An upright servo motor behind a welding robot's shoulder needs a cover against spatter, dust and splashes (IP54). Measure from the base axis and the floor, x forward, in mm.

The motor's axis is at x −100. It is 110 square with 16 mm notched corners, and ends at z 539; its plugs reach forward to x −22. The cover closes on a flat cast face that rises forward at 39° from the line x −186, z 334. That face is 306 long and 192 wide, narrowing to 116 at the back. A foam gasket on it closes to 1.3.

Six M4 threads stand square to the face, at (7.5, ±36), (125, ±88.5) and (240, ±87) along and across it. Their screws clamp on ø5.6 sleeves, 5.3 long. Just ahead is the shoulder barrel, radius 103 about x 170, z 488. We need 400 a year, and service staff lift the cover straight up.

Spatter lands on this cover, so it is moulded in flame-rated PC-ABS V0. A deep dome with an even 3 mm wall and a flat sealing flange suits injection moulding, and the part then needs no paint.

The dome draws straight up, with 1° of draft, and the mould parts along the sloping flange. The screw holes stand square to that slope, 39° off the draw, so plain mould pins can't form them. They are drilled in a jig afterwards, at ø5.7 for the sleeves.

The flange is 4 mm thick: the 5.3 mm sleeve less 1.3 mm of gasket. The screws then clamp steel, and the plastic can't creep from under them. The dome steps in from the flange's edge to leave room for the screw heads. Its top is at z 572, which leaves 30 mm over the motor. Radii of 1.5 mm outside and 3 mm inside ease the corner where dome and flange meet.

The model, in CadQuery:

```python
"""J1 motor hood. The origin lies on the base axis, at the floor; x points forward and z up."""

import math
import cadquery as cq

DRAFT = 1  # degrees, on the dome; the flange's edge has 0.6
COVER_WALL = 3
GASKET_FITTED = 1.3
SLEEVE_HOLE = 5.7


def polar(r, degrees, centre=(0, 0)):
    return centre[0] + r * math.cos(math.radians(degrees)), centre[1] + r * math.sin(math.radians(degrees))


def section(outline, inset, z):
    """The outline of a polygon whose corners (u, v, r) are rounded, moved in by inset, as a wire at height z."""
    corners = []
    for before, (u, v, r), after in zip(outline[-1:] + outline[:-1], outline, outline[1:] + outline[:1]):
        come = math.degrees(math.atan2(v - before[1], u - before[0]))
        go = math.degrees(math.atan2(after[1] - v, after[0] - u))
        turn = (go - come) % 360
        centre = polar(r / math.cos(math.radians(turn / 2)), come + turn / 2 + 90, (u, v))
        corners.append([polar(r - inset, come - 90 + turn * k / 2, centre) for k in range(3)])
    wire = cq.Workplane("XY", origin=(0, 0, z)).moveTo(*corners[-1][2])
    for start, middle, end in corners:
        wire = wire.lineTo(*start).threePointArc(middle, end)
    return wire.close().val()


def drafted(outline, start, end, inset=0.0, draft=DRAFT):
    """A prism from start up to end that narrows upwards."""
    slope = math.tan(math.radians(draft))
    wires = [section(outline, inset + slope * (h - start), h) for h in (start, end)]
    return cq.Workplane(obj=cq.Solid.makeLoft(wires, True))


def blend(body, radius):
    """Rounds the seam between a dome and the plate that it stands on."""
    land = next(face for face in body.faces().vals() if face.innerWires())
    return body.newObject(land.innerWires()[0].Edges()).fillet(radius)


TURRET_HALF = 96
TURRET_BACK = -186
SLOPE_FOOT, SLOPE_ANGLE = 334, 39
SLOPE = cq.Plane(
    origin=(TURRET_BACK, 0, SLOPE_FOOT),
    xDir=(polar(1, SLOPE_ANGLE)[0], 0, polar(1, SLOPE_ANGLE)[1]),
    normal=(polar(1, SLOPE_ANGLE + 90)[0], 0, polar(1, SLOPE_ANGLE + 90)[1]),
)
HOOD = [(TURRET_BACK, -58, 26), (-118, -TURRET_HALF, 60), (52, -TURRET_HALF, 36), (52, TURRET_HALF, 36), (-118, TURRET_HALF, 60), (TURRET_BACK, 58, 26)]
HOOD_TOP = 572
HOOD_SCREWS = [(7.5, -36), (7.5, 36), (125, -88.5), (125, 88.5), (240, -87), (240, 87)]  # along the slope, across it
COVER_FLANGE = 4
COVER_ROOT, COVER_MOUTH = COVER_WALL / 2, COVER_WALL  # radii where a dome meets its flange: outside, and inside, where the gasket's land sets the limit

HOOD_SEAT = cq.Plane(SLOPE.toWorldCoords((0, 0, GASKET_FITTED)), SLOPE.xDir, SLOPE.zDir)
HOOD_STEP, HOOD_EDGE = 13, 14


def hood_body(wall):
    above_seat = cq.Workplane(HOOD_SEAT).rect(1000, 1000).extrude(500)
    return (
        drafted(HOOD, SLOPE_FOOT - 10, HOOD_TOP - wall, inset=HOOD_STEP + wall - 2)
        .faces(">Z").edges().fillet(HOOD_EDGE - wall - 3)
        .intersect(above_seat)
    )


def hood_outside():
    slab = cq.Workplane(HOOD_SEAT).center(175, 0).rect(450, 240).extrude(COVER_FLANGE)
    flange = drafted(HOOD, SLOPE_FOOT - 10, HOOD_TOP, inset=-0.5, draft=0.6).intersect(slab)
    return blend(flange.union(hood_body(0)), COVER_ROOT)


def hood_room():
    """The hood's inside on a plate that lies under its seat, with the mouth rounded."""
    plate = cq.Workplane(HOOD_SEAT).center(155, 0).rect(330, 200).extrude(-COVER_FLANGE)
    return blend(plate.union(hood_body(COVER_WALL)), COVER_MOUTH)


screw_holes = (
    cq.Workplane(HOOD_SEAT)
    .pushPoints(HOOD_SCREWS)
    .circle(SLEEVE_HOLE / 2)
    .extrude(COVER_FLANGE + 1)
)

result = hood_outside().cut(hood_room()).cut(screw_holes)
```
